- Closes the filler of a drone's 20 L spray tank. It is opened by gloved, wet hands many times a day.
- Neck: M68 × 2 outside thread, from 3 to 21 mm below the lip. The lip is a flat ring, 58 to 65 mm across.
- Seal: a flat rubber gasket, 56 × 67 × 1.8 mm, which must stay in the cap when it is off.
- Air must enter as up to 4 L/min of liquid leaves, through a push-in duckbill valve for a 5 mm hole in a 2.5 mm wall.
- The tank may tip over when full.
- Pesticides, fertiliser, sun.
- 10,000 a year.

Polypropylene resists the chemicals and moulds cheaply, so the cap is one PP moulding. Plain PP turns brittle in the sun and would crack, so it must be a UV-stabilised grade.

The inside of the roof stands 1.5 mm above the neck's lip when the cap is tight. That squeezes the 1.8 mm gasket by 0.3 mm, or a sixth. Above the thread the bore is 65.8 mm, a little less than the gasket's 67, so the gasket grips the cap and doesn't fall out.

The thread runs over 16 mm, nearly eight turns of the neck. It is cut after moulding, so the mould needs no unscrewing core.

For wet gloves there are twelve ribs round the side, and a bar across the top, 56 mm long and 8 mm high, to twist by. The roof is 2.5 mm thick, as the valve's groove asks. Its hole sits 14 mm off centre, clear of the bar. The skirt ends in a wider brim.

CAD program (build123d, mm):

```python
"""Tank cap."""

from math import cos, radians, sin, tan
from build123d import *

TANK_NECK_D = 68
CAP_SKIRT, CAP_THREAD_END, CAP_ROOF, CAP_BORE = -18.5, -2.5, 1.5, 65.8  # from the lip of the neck
BREATHER_AT, BREATHER_D = (0, 14, 4), 5
Z = Vector(0, 0, 1)
ON_BASE = (Align.CENTER, Align.CENTER, Align.MIN)
CUT = Mode.SUBTRACT


def outline(points, radius=0, plane=Plane.XY, inset=0):
    with BuildSketch(plane) as sketch:
        Polygon(*points, align=None)
        if radius:
            fillet(sketch.vertices(), radius)
        if inset:
            offset(amount=-inset, kind=Kind.INTERSECTION)
    return sketch.sketch


def panel(at, length, width, radius, plane=Plane.XY):
    with BuildSketch(plane) as sketch, Locations(at):
        RectangleRounded(length, width, radius)
    return sketch.sketch


def level(z):
    return Plane.XY.offset(z)


def peg(at, way, length, diameter, draft=0, mode=Mode.ADD):
    """A round boss or pin that narrows by its draft along the way."""
    with Locations(Plane(Vector(at), z_dir=way)):
        if draft:
            Cone(diameter / 2, diameter / 2 - length * tan(radians(draft)), length, align=ON_BASE, mode=mode)
        else:
            Cylinder(diameter / 2, length, align=ON_BASE, mode=mode)


def bore(at, way, depth, diameter, draft=0):
    peg(at, way, depth, diameter, draft, CUT)


def cross_hole(at, way, diameter, reach=25):
    bore(Vector(at) - way * reach, way, 2 * reach, diameter)


def turned(points, mode=Mode.ADD):
    """A profile of (radius, z) about z."""
    revolve(outline(points, plane=Plane.XZ), Axis.Z, mode=mode)


def round_of(count, diameter, start=45):
    return [(diameter / 2 * cos(radians(start + 360 * k / count)), diameter / 2 * sin(radians(start + 360 * k / count))) for k in range(count)]


def cap_moulding():
    """Ribbed, with a seat for the breather valve."""
    r = TANK_NECK_D / 2
    with BuildPart() as cap:
        turned([(0, 4), (r + 1.4, 4), (r + 3, 2.4), (r + 3.3, -15), (r + 9, -16), (r + 9.2, CAP_SKIRT), (0, CAP_SKIRT)])
        for x, y in round_of(12, TANK_NECK_D + 5.4):
            peg((x, y, -16), Z, 17, 4.5, 2)
        extrude(panel((0, 0), 56, 3, 1, level(4)), 8, dir=Z, taper=2)
        bore((0, 0, CAP_ROOF), -Z, CAP_ROOF - CAP_SKIRT, CAP_BORE - 0.7, -0.6)
        cross_hole(BREATHER_AT, Z, BREATHER_D, 3)
    return cap.part


# The thread is chased, not moulded
with BuildPart() as cap:
    add(cap_moulding())
    bore((0, 0, CAP_ROOF), -Z, CAP_ROOF - CAP_SKIRT, CAP_BORE)
    bore((0, 0, CAP_THREAD_END), -Z, CAP_THREAD_END - CAP_SKIRT, TANK_NECK_D)

result = cap.part
```
